- Keeps two swinging blades on a small quadcopter's rotor and supports the upper ends of their posts.
- Datum: rotor axis, z 0 at the top face of the lower hub plate; mm.
- Lower plate: 20 x 7.4, with round ends.
- Blade posts: 2.5 across at x ±6.2, tops at z 2.7.
- Blade roots: 2.2 thick, 6.8 wide. They must swing freely 110° each way.
- Centre post of the lower hub: 4.7 across, top at z 1.4, with a pilot for one 1.4 x 4 mm screw.
- At 8,900 rpm each blade pulls outward with about 10 N. Lift is 0.48 N; a knock from the side is 14 N.
- Nothing may catch fingers or grass on top.
- 800,000 needed each year.

Without a second support, each blade post would take its 10 N as a cantilever. This plate catches the tops of both posts in recesses 0.35 mm deep and 0.08 mm wider than the posts, so they are held at both ends.

It has the lower plate's outline, 20 x 7.4 mm, and is 1.4 mm thick. A 4.7 mm boss under its middle reaches down to the lower hub's post and sets a gap of 2.4 mm between the plates. The 2.2 mm blade roots keep 0.2 mm of play however hard the screw is driven.

The screw's head sinks 1.2 mm into a counterbore and ends just below the surface. The top edges are rounded to 0.4 mm.

At this quantity ABS is injection moulded. The mould parts at the plate's underside, and no feature needs a slide.

CAD program (FreeCAD, mm):

```python
"""Upper hub. The brief's z 0, the top face of the lower hub plate, lies at z 19 here."""

import math
import FreeCAD as App
import Part
from FreeCAD import Vector

DRAFT = 0.7
SLOPE = math.tan(math.radians(DRAFT))
SMALL = dict(d=1.4, pilot=1.1, clear=1.6, head=2.9, boss=3.1)
HUB_TOP = 22.8
HUB_L = 20
HUB_W = 7.4
HUB_PLATE = 1.4
HUB_POST = 4.7
HUB_JOINT = 20.4
HUB_SEAT = HUB_TOP - 1.2
BLADE_AT = 6.2
BLADE_PIN = 2.5


def post(at, d, root_z, free_z):
    """A round boss or core pin, d across at its free end."""
    high = abs(free_z - root_z)
    return Part.makeCone(d / 2 + SLOPE * high, d / 2, high, Vector(*at, root_z), Vector(0, 0, free_z - root_z))


under = HUB_TOP - HUB_PLATE
r = HUB_W / 2
x = HUB_L / 2 - r
outline = Part.Wire([
    Part.LineSegment(Vector(-x, -r, under), Vector(x, -r, under)).toShape(),
    Part.Arc(Vector(x, -r, under), Vector(x + r, 0, under), Vector(x, r, under)).toShape(),
    Part.LineSegment(Vector(x, r, under), Vector(-x, r, under)).toShape(),
    Part.Arc(Vector(-x, r, under), Vector(-x - r, 0, under), Vector(-x, -r, under)).toShape(),
])
part = Part.Face(outline).extrude(Vector(0, 0, HUB_PLATE))
top_edges = [e for e in part.Edges if all(abs(v.Z - HUB_TOP) < 1e-4 for v in e.Vertexes)]
part = part.makeFillet(0.4, top_edges)
part = part.fuse(post((0, 0), HUB_POST, under + 0.5, HUB_JOINT)).removeSplitter()

part = part.cut(Part.makeCylinder(SMALL["clear"] / 2, HUB_TOP - HUB_JOINT + 2, Vector(0, 0, HUB_JOINT - 1)))
part = part.cut(Part.makeCylinder(SMALL["head"] / 2, HUB_TOP - HUB_SEAT + 1, Vector(0, 0, HUB_SEAT)))
for at in (BLADE_AT, -BLADE_AT):
    part = part.cut(Part.makeCylinder(BLADE_PIN / 2 + 0.04, 0.35, Vector(at, 0, under)))

result = part.removeSplitter()
Part.show(result)
```
